This piston drives a small gripper through a 5.4 mm stroke in a hard anodised 20 mm bore, at up to 0.7 MPa. Measure from the cylinder cover, where the piston stops when fully back.

Air enters through 1.5 mm drillings at 1 and 14 mm, and neither may ever meet the seal. The seal is a ring 2.24 wide and 3.4 high, for a groove floor of 14 mm. In front, a 2 mm plate begins at 12.5. It traps a ring magnet, 19 x 13 x 4, which is brittle and must not be squeezed. Switches outside the cylinder sense it. Behind the plate's far face, at 14.5, starts the rod: an 8.98 mm pilot 5 long, then an M8 x 1 stud ending 13.2 from that face. The piston is screwed on from the rear. We build 6,000 a year.

A steel piston would draw the magnet's field away from the switches, so I use brass C360, which also turns quickly. The plate fixes the length at 12.5 mm.

The first 2 mm is a nose 14 mm across. It leaves a ring-shaped space at the rear drilling, which spans 0.25 to 1.75 mm, when the piston is fully back. The seal groove runs from 3.6 to 6.1 mm, and reaches 11.5 at full stroke, short of the front drilling at 13.25. Its 14 mm floor squeezes the seal by (3.4 − 3.0) / 3.4 = 12%.

The magnet sits on a 12.8 mm spigot, 4.2 long, which leaves it 0.2 mm of play both ways. A 9 mm seat, 3.5 deep, takes the pilot and centres the piston. Seat, thread and 19.85 mm lands are cut in one chucking, so they run true. A slot across the rear takes the driver and lets air in behind the nose.

The part in CadQuery (millimetres):

```python
"""Piston."""

import cadquery as cq

EDGE = 0.3
PISTON_D, PISTON_L, PISTON_NOSE_D, PISTON_NOSE_L = 19.85, 12.5, 14, 2
PISTON_GROOVE_AT, PISTON_GROOVE_W, PISTON_GROOVE_D = 3.6, 2.5, 14
PISTON_POCKET_D, PISTON_POCKET_DEPTH = 10, 1.5
DRIVER_SLOT_W, DRIVER_SLOT_DEPTH = 2.5, 1.2  # takes the assembly driver, and lets air behind the piston
MAGNET_BORE = 13
MAGNET_T = 4
MAGNET_PLAY = 0.2
STUD_M = 8
PILOT_D = 9
PILOT_DEPTH = 3.5
MAGNET_SEAT_D, MAGNET_SEAT_L = MAGNET_BORE - MAGNET_PLAY, MAGNET_T + MAGNET_PLAY

land, nose, root, seat = PISTON_D / 2, PISTON_NOSE_D / 2, PISTON_GROOVE_D / 2, MAGNET_SEAT_D / 2
groove_to, land_to = PISTON_GROOVE_AT + PISTON_GROOVE_W, PISTON_L - MAGNET_SEAT_L
piston = (
    cq.Workplane("XZ")
    .polyline([
        (0, 0), (nose - EDGE, 0), (nose, EDGE), (nose, PISTON_NOSE_L), (land - EDGE, PISTON_NOSE_L), (land, PISTON_NOSE_L + EDGE),
        (land, PISTON_GROOVE_AT), (root, PISTON_GROOVE_AT), (root, groove_to), (land, groove_to),
        (land, land_to - EDGE), (land - EDGE, land_to), (seat, land_to), (seat, PISTON_L - EDGE), (seat - EDGE, PISTON_L),
        (0, PISTON_L),
    ])
    .close()
    .revolve(360, (0, 0), (0, 1))
    .faces(">Z").workplane(origin=(0, 0, PISTON_L))
    .hole(STUD_M)
    .faces(">Z").workplane(origin=(0, 0, PISTON_L))
    .cskHole(PILOT_D, PILOT_D + 2 * EDGE, 90, depth=PILOT_DEPTH)
    .cut(cq.Workplane("XY").circle(PISTON_POCKET_D / 2).extrude(PISTON_POCKET_DEPTH))
    .cut(cq.Workplane("XY").rect(PISTON_D, DRIVER_SLOT_W).extrude(DRIVER_SLOT_DEPTH))
)

result = piston
```
